- Closes the battery bay on the chest of a boxing robot, and takes the opponent's blows there.
- Datum: the robot's centre line at hip height; x sideways, z up.
- Four posts, 5.5 mm across flats with M3 threads, end in one plane: (±45, 91) and (±24.5, 51).
- Battery behind it: 78 wide, 34 high, 16 thick, centred on (7, 70.75). Its front face lies in the plane of the post ends, and foam pushes it forward.
- The battery must not come out through the cover, but should be seen and get air.
- Load: 60 N, straight on.
- The blows come from fists like the robot's own, with plastic knuckle ribs 11 mm wide that stand 7 mm proud and have rounded ends. The sides of these fists are toothed plastic edges 3 mm thick, and the free edge below the knuckles thins to 1.5 mm.
- The user takes it off to change the battery.
- 200 a year.

A flat plate on the four posts does the whole job, so it is laser-cut from 1.5 mm 5052-H32 and needs no fold. M3 screws through 3.4 mm holes hold it and come out with one screwdriver.

The outline follows the posts: 97 mm wide at the top, narrowing to 68 mm at the foot.

Sixty round holes of 2.5 mm between z 56.5 and 86, twelve across and five high, show the battery and let air reach it. More air comes in round the plate's edge, which is open between the posts. The holes are 6.5 mm apart from middle to middle, which leaves 4 mm of plate between them, and the battery can't come out through them.

The battery touches the plate. A hard blow that bends the plate therefore pushes it back into its foam. Whether the battery stands 60 N that way has to be tested.

The holes are this small to keep fists off the battery, which lies only 1.5 mm behind the plate's front. Through openings 17 mm wide, the end of an 11 mm rib on a tilted fist would strike the lithium cells in their thin sleeve, which can set them on fire. The toothed edge of a fist, 3 mm thick, could do the same. Slots 2.5 mm wide would stop both, but not the free edge below the knuckles, which thins to 1.5 mm: its corner would enter along the slot and reach the battery. Into a round hole a square corner, however thin, enters by no more than half the width, 1.25 mm, which is 0.25 mm short of the battery.

The plate guards the battery from the front only. The battery's end at x = 46 lies 2.5 mm inside the plate's edge, which is open there, so a hook from the side can strike the cells. Before the robot boxes, the chest needs a wall along that end, behind the plate.

The model, in build123d:

```python
"""Chest cover, drawn lying flat: y here is the brief's z, and the back, at z = 0, lies on the post ends."""

from build123d import *

T = 1.5
M3_CLEAR = 3.4
CHEST_POSTS = [(-45, 91), (45, 91), (-24.5, 51), (24.5, 51)]
COVER_W, COVER_FOOT, COVER_TOP = 97, 46, 94.5
CAGE_FOOT, CAGE_TOP = 56.5, 86
AIR_HOLE, AIR_PITCH = 2.5, 6.5  # a square corner enters by half a hole's width, which must stay below T: the battery touches the back
CUT = Mode.SUBTRACT


def contour(*corners):
    """A closed outline through corners (x, y), or (x, y, radius) where it is rounded."""
    points = [c[:2] for c in corners]
    if sum(a[0] * b[1] - b[0] * a[1] for a, b in zip(points, points[1:] + points[:1])) < 0:
        points.reverse()
    with BuildSketch() as outline:
        Polygon(*points, align=None)
        for x, y, radius in (c for c in corners if len(c) == 3):
            fillet(outline.vertices().sort_by_distance((x, y, 0))[0], radius)
    return outline.sketch


def both_sides(*half):
    """The corners of an outline that is symmetric about x = 0, from those of one half."""
    return [*half, *((-c[0], *c[1:]) for c in reversed(half) if c[0])]


def holes(places, d):
    with Locations(*places):
        Circle(d / 2, mode=CUT)


with BuildPart() as cover:
    with BuildSketch():
        add(contour(*both_sides((34, COVER_FOOT, 2), (COVER_W / 2, CAGE_FOOT, 2), (COVER_W / 2, COVER_TOP, 1.5))))
        # Round, not slots: a thin edge would enter a slot on its corner
        holes([((k - 5.5) * AIR_PITCH, (CAGE_FOOT + CAGE_TOP) / 2 + n * AIR_PITCH) for k in range(12) for n in range(-2, 3)], AIR_HOLE)
        holes(CHEST_POSTS, M3_CLEAR)
    extrude(amount=T)

result = cover.part
```
